The robot arm stands on a pedestal of four posts, and this piece is what its foot is screwed to.

Take the arm's vertical axis as the datum. The foot is 343 mm square, with holes for four M16 screws at ±145, ±145. The screws are 40 mm long, and 22 mm of that lies in the foot. The posts are 50 mm square tube, centred at ±165, ±165, and are cut to suit your thickness. The seat must end up 900 mm above the floor and parallel to the pedestal's lower plate.

The shoulder drive can tip the arm with 2,690 N m at its peak. Nothing else limits the room. Twelve a year.

The screws at 145 mm come down over the posts' inner walls, which begin at 140, so nuts can't be reached. The threads must be in the piece itself. The screws go 40 - 22 = 18 mm deep; with 23 mm of plate they end 5 mm above the posts.

At the peak, two screws on one side hold 2,690 / 0.29 / 2 = 4.6 kN each. When the arm tips over a corner, the screw at the opposite one holds 2,690 / 0.41 = 6.6 kN, which is still little for M16.

It is laser-cut from 25 mm S235, 400 mm square. That stands 10 mm past the posts all round, as a ledge for the fillet welds. Welding tilts and bows it, so 2 mm are faced off afterwards, parallel to the lower plate, and only then are the four holes drilled and tapped. Drill and tap run on some 10 mm into the inner corner of the post below, and take about a tenth of its 5 mm wall and of its weld there. The 750 mm² of wall that are left bear 6.6 kN with 9 MPa, so that does no harm. A 180 mm opening in the middle takes out 4.6 kg.

The part in CadQuery (millimetres):

```python
"""Pedestal top."""

import cadquery as cq

FOOT_BOLTS = 290
FACING = 2
TOP_PLATE = (400, 25 - FACING)
TOP_PLATE_WINDOW = 180
TOP_PLATE_THREADS = 16

across, thick = TOP_PLATE

result = (
    cq.Workplane("XY")
    .rect(across, across)
    .extrude(thick)
    .edges("|Z")
    .fillet(15)
    .faces(">Z")
    .workplane(origin=(0, 0, thick))
    .hole(TOP_PLATE_WINDOW)
    .faces(">Z")
    .workplane(origin=(0, 0, thick))
    .rarray(FOOT_BOLTS, FOOT_BOLTS, 2, 2)
    .hole(TOP_PLATE_THREADS)
)
```
